- Closes the right wheel's well in a court robot, so that clay thrown by the tyre stays out of the electronics.
- Datum: the wheel's axle, 52 mm above the court; x is the distance from the robot's middle.
- Wheel: 104 mm across, from x = 87 outward.
- Motor mount: flat face at x = 83, with a 30 mm round nose on the axle that passes through into the wheel. Two M3 threads in the face, 16.5 mm ahead of and behind the axle and 13 mm below it.
- Body shell, lowered from above after this part is in: at a radius of 57 mm its inside stands at x = 102 above the wheel, 101 ahead and 100 behind. Its wheel opening has a radius of 55 mm.
- Base plate: top 31 mm below the axle.
- Load: thrown grit and fingers.
- 100 a year.

This is a shallow drum with an edge that follows a curved shell. A folded sheet can't follow that, and 100 a year won't carry a mould, so I sinter it in PA12, lying on its back wall.

The back wall fills x = 83 to 85 and leaves 2 mm to the wheel. The rim's inside has a radius of 55 mm, flush with the shell's opening and 3 mm clear of the tyre. Both walls are 2 mm, enough for grit and fingers.

The outer edge stops 0.6 mm inside the shell in the x direction, so the shell slides down past it and the remaining slit is narrow. The bottom is cut off 0.6 mm above the base plate. A 30.6 mm hole centres the piece on the mount's nose, so the two screw holes can be a loose 3.6 mm.

The part in CadQuery (millimetres):

```python
"""Right fender, drawn in its place in the robot: x runs to the robot's left, y to its rear and z up from the court.

The axle lies at y = 88.5, z = 52. The left fender is drawn first and mirrored, so this one lies at negative x.
"""

import math
import cadquery as cq

SHELL_T = 3
PARTING_Z, DRAFT, DRAFT_REACH = 52, 0.7, 100  # its mould parts at the axle's height; the walls lean in from there both ways
SKIRT_Z, FACE_Y = 16, 7
DOME_Y, DOME_H = 65, 124  # the dome's widest place, and the height over which it tucks in
DOME_HALF, DOME_REAR, DOME_FRONT = (102.8, 86.5), (187, 137), (202, 182)  # half axes at the skirt and at the crown
DOME_FULL = (2.8, 2.2)  # how square the rear is in plan; 2 is an ellipse
ARCH_R = 55
ARCH_HOLLOW = [(103.2, 58, 46, 46), (101.7, 58.8, 56, 50), (100.1, 59.7, 60.5, 58.5), (97.8, 61.5, 66, 61.5), (94.5, 65, 72, 66), (85, 73, 75, 75)]  # x, and reach up, ahead and behind
SINTER_PLAY = 0.3  # of a bought or machined part in a sintered hole
PLATE_Z, PLATE_T, PLATE_GAP = 17, 4, 0.6
FLOOR = PLATE_Z + PLATE_T
AXLE_Y, WHEEL_R = 88.5, 52
FENDER_X, FENDER_T, FENDER_HOLES = 85, 2, [(-16.5, -13), (16.5, -13)]  # FENDER_X: the floor of a wheel well
NOSE_D = 30

LEAN = math.tan(math.radians(DRAFT))


def dome_axes(z):
    """Half width, rear and front half axes and fullness of the room in the dome at height z."""
    t = max(z - SKIRT_Z, 0) / DOME_H

    def tucked(ends, power):
        fall = ends[0] - ends[1] - LEAN * DOME_H
        return ends[0] - LEAN * (z - SKIRT_Z) - fall * t**power - SHELL_T * math.hypot(1, fall * power * t ** (power - 1) / DOME_H)

    return tucked(DOME_HALF, 3.8), tucked(DOME_REAR, 3.2), tucked(DOME_FRONT, 1), DOME_FULL[0] + (DOME_FULL[1] - DOME_FULL[0]) * t


def dome_x(y, z):
    """Ahead of the widest place. Below the parting the inside leans out."""
    half, _, front, _ = dome_axes(max(z, PARTING_Z))
    return half * math.sqrt(1 - ((y - DOME_Y) / front) ** 2) + LEAN * max(PARTING_Z - z, 0)


def dome_section(z):
    half, rear, _, full = dome_axes(z)
    side = [(dome_x(y, z), y) for y in range(DOME_Y - 90, DOME_Y, 30)]
    for turn in range(0, 90, 10):
        c, s = math.cos(math.radians(turn)), math.sin(math.radians(turn))
        reach = (c**full + s**full) ** (-1 / full)
        side.append((half * c * reach, DOME_Y + rear * s * reach))
    points = [cq.Vector(x, y, z) for x, y in (*side, (0, DOME_Y + rear), *((-x, y) for x, y in reversed(side)))]
    return cq.Wire.assembleEdges([
        cq.Edge.makeSpline(points, parameters=[float(i) for i in range(len(points))]),
        cq.Edge.makeLine(points[-1], points[0]),
    ])


def hull_room():
    """The room inside the shell's body. The skirt is drawn from the section at the parting."""
    dome = cq.Workplane(obj=cq.Solid.makeLoft([dome_section(z) for z in range(10, 147, 17)]))
    upper = dome.intersect(
        cq.Workplane("XY", origin=(0, FACE_Y + SHELL_T, PARTING_Z)).box(300, 300, 120, centered=(True, False, False))
    )
    waist, drop = upper.faces("<Z").val(), PARTING_Z - SKIRT_Z + SHELL_T
    center = waist.Center()
    hem = (
        waist.outerWire()
        .translate(center * -1)
        .scale(1 + LEAN * drop / DRAFT_REACH)
        .translate(center - cq.Vector(0, 0, drop))
    )
    skirt = cq.Solid.makeLoft([waist.outerWire(), hem], True)
    return upper.union(cq.Workplane(obj=skirt))


def arch_hollow_section(x, r, ahead, behind):
    """Straight below and round above, so that the shell goes down over the fenders."""

    def spot(y, z):
        return cq.Vector(x - LEAN * (z - SKIRT_Z), AXLE_Y + y, z)

    foot = [spot(y + math.copysign(1, y), SKIRT_Z - 2) for y in (-ahead, behind)]
    knee = [spot(y, WHEEL_R + math.sqrt(max(r * r - y * y, 0))) for y in (-ahead, behind)]
    return cq.Wire.assembleEdges([
        cq.Edge.makeLine(foot[0], knee[0]),
        cq.Edge.makeThreePointArc(knee[0], spot(0, WHEEL_R + r), knee[1]),
        cq.Edge.makeLine(knee[1], foot[1]),
        cq.Edge.makeLine(foot[1], foot[0]),
    ])


def bare_room():
    """The room inside the shell, with the hollow behind its left arch."""
    arch = cq.Solid.makeLoft([arch_hollow_section(*row) for row in ARCH_HOLLOW], True)
    return hull_room().union(cq.Workplane(obj=arch))


def make_left_fender():
    """Closes the wheel well against clay. It sits on the motor mount's nose, and its edge follows the shell."""
    back = cq.Workplane("YZ", origin=(FENDER_X - FENDER_T, AXLE_Y, WHEEL_R))
    well = cq.Workplane("YZ", origin=(FENDER_X, AXLE_Y, WHEEL_R)).circle(ARCH_R).extrude(25)
    nose = back.circle(NOSE_D / 2 + SINTER_PLAY).extrude(FENDER_T)
    holes = back.pushPoints(FENDER_HOLES).circle(3.6 / 2).extrude(FENDER_T)
    below = cq.Workplane("XY").box(400, 400, FLOOR + PLATE_GAP, centered=(True, True, False))
    return (
        back.circle(ARCH_R + FENDER_T)
        .extrude(25)
        .intersect(bare_room().translate((-PLATE_GAP, 0, 0)))
        .cut(well)
        .cut(nose)
        .cut(holes)
        .cut(below)
    )


result = make_left_fender().mirror("YZ")
```
